Please design the carrier for a lift gearbox and its belt idler. Datum: the gearbox's output axis, at the level of its mounting face; x right, y forward, in mm.

The gearbox hangs below: 90 square, pilot 80, four M6 threads on a 100 circle at 45°. Two welded stands end at the same level. They span y 62.9 to 75.6 and −75.7 to −63, with M6 threads from above at x 16 and 30, y 69.3 and −69.35. These may be out by 1.5 along y and 0.4 across.

The idler's M8 screw stands at (59, 43) and needs 10 of travel along y. Its jack screw leaves the front stand at x 59, 6.35 below the datum level; a socket must fit its lock nut there. A wheel motor rises just behind y −75.7. The lift motor's 19 shaft rises at y 0, beyond x 65.

The belt pulls up to 500 N. 300 a year.

Gearbox face and stand tops are level, so a flat plate does the job: 6.35 mm S235, laser-cut, zinc-plated, with no bends. All its screws go in from above.

A hole of 80.3 mm centres the gearbox's pilot, with four 6.6 mm holes round it. The stand slots are 7 mm wide and 9.6 long, so an M6 screw can shift 1.8 mm along y and 0.5 across, more than the welds' scatter. The plate ends flush with the rear stand to clear the rising wheel motor. A closed slot would leave a web of only 1.5 mm there, so the rear two are open.

The idler's slot is 9 mm wide with 10 mm between its end centres. Over the lock nut the front edge steps back to 2 mm behind the stand's face; elsewhere it overhangs by 4 mm, which would block a socket. On the motor's side the edge stops at x 51, so the shaft passes.

CAD program (CadQuery, mm):

```python
"""Gearbox bracket. A plate, screwed down from above. Slots take up the scatter of the welded stands, and it is cut back where the motor's shaft lifts out and over the jack nut.
x and y are counted from the middle of the machine, so the gearbox's output axis stands at (-195, 121); z = 0 is the level of its mounting face."""

import cadquery as cq

CLEAR = {6: 6.6, 8: 9}
RIB_T = 7.94
RIB_Y = 58
FRONT_RIB_Y = 176
LIFT_AT, IDLER_AT = (-195, 121), (-136, 164)  # a pitch length of 1540; the belt wraps the drive pulley by 12 teeth, and the idler by 82 degrees
GEARBOX_BRACKET_T, GEARBOX_LAND = 6.35, 51
STAND_X, STAND_T, STAND_TAPS = -186, 12.7, (-179, -165)
STAND_Y = (FRONT_RIB_Y + RIB_T, RIB_Y - STAND_T)
STAND_SCREWS = [(x, y + STAND_T / 2) for y in STAND_Y for x in STAND_TAPS]
IDLER_TRAVEL = 10
JACK_ROOM, JACK_RELIEF = 14, 6  # the gearbox bracket steps back over the jack screw's lock nut, for a socket or spanner
GEARBOX_SPIGOT, GEARBOX_BOLT_CIRCLE = 80, 100

(x, y), land, ear, slot = LIFT_AT, GEARBOX_LAND, STAND_X - 3, CLEAR[6] + 0.4
back, front, wing = STAND_Y[1], STAND_Y[0] + STAND_T + 4, IDLER_AT[0] + 16
step, relief = IDLER_AT[0] - JACK_ROOM, front - JACK_RELIEF

# (x, y, corner radius)
outline = [
    (ear, back, 4), (x + land, back, 4), (x + land, y + 16, 6), (wing, y + 22, 6),
    (wing, relief, 12), (step, relief, 4), (step - JACK_RELIEF, front, 4), (ear, front, 4),
    (ear - 14, y + land, 8), (x - land, y + land, 8), (x - land, y - land, 8), (ear - 14, y - land, 8),
]

plate = cq.Workplane("XY").polyline([p[:2] for p in outline]).close().extrude(GEARBOX_BRACKET_T)
for px, py, radius in outline:
    corner = cq.selectors.NearestToPointSelector((px, py, GEARBOX_BRACKET_T / 2))
    plate = plate.edges(corner).fillet(radius)

result = (
    plate.faces(">Z").workplane(origin=(0, 0, 0))
    .pushPoints(STAND_SCREWS)
    .slot2D(CLEAR[6] + 3, slot, 90)
    .cutBlind(-GEARBOX_BRACKET_T)
    # the rear two are open: the plate ends flush with its stand, clear of the rising wheel motor
    .pushPoints([(tap, back) for tap in STAND_TAPS])
    .rect(slot, STAND_T)
    .cutBlind(-GEARBOX_BRACKET_T)
    .pushPoints([IDLER_AT])
    .slot2D(IDLER_TRAVEL + CLEAR[8], CLEAR[8], 90)
    .cutBlind(-GEARBOX_BRACKET_T)
    .pushPoints([LIFT_AT])
    .hole(GEARBOX_SPIGOT + 0.3)
    .center(x, y)
    .polarArray(GEARBOX_BOLT_CIRCLE / 2, 45, 360, 4)
    .hole(CLEAR[6])
)
```
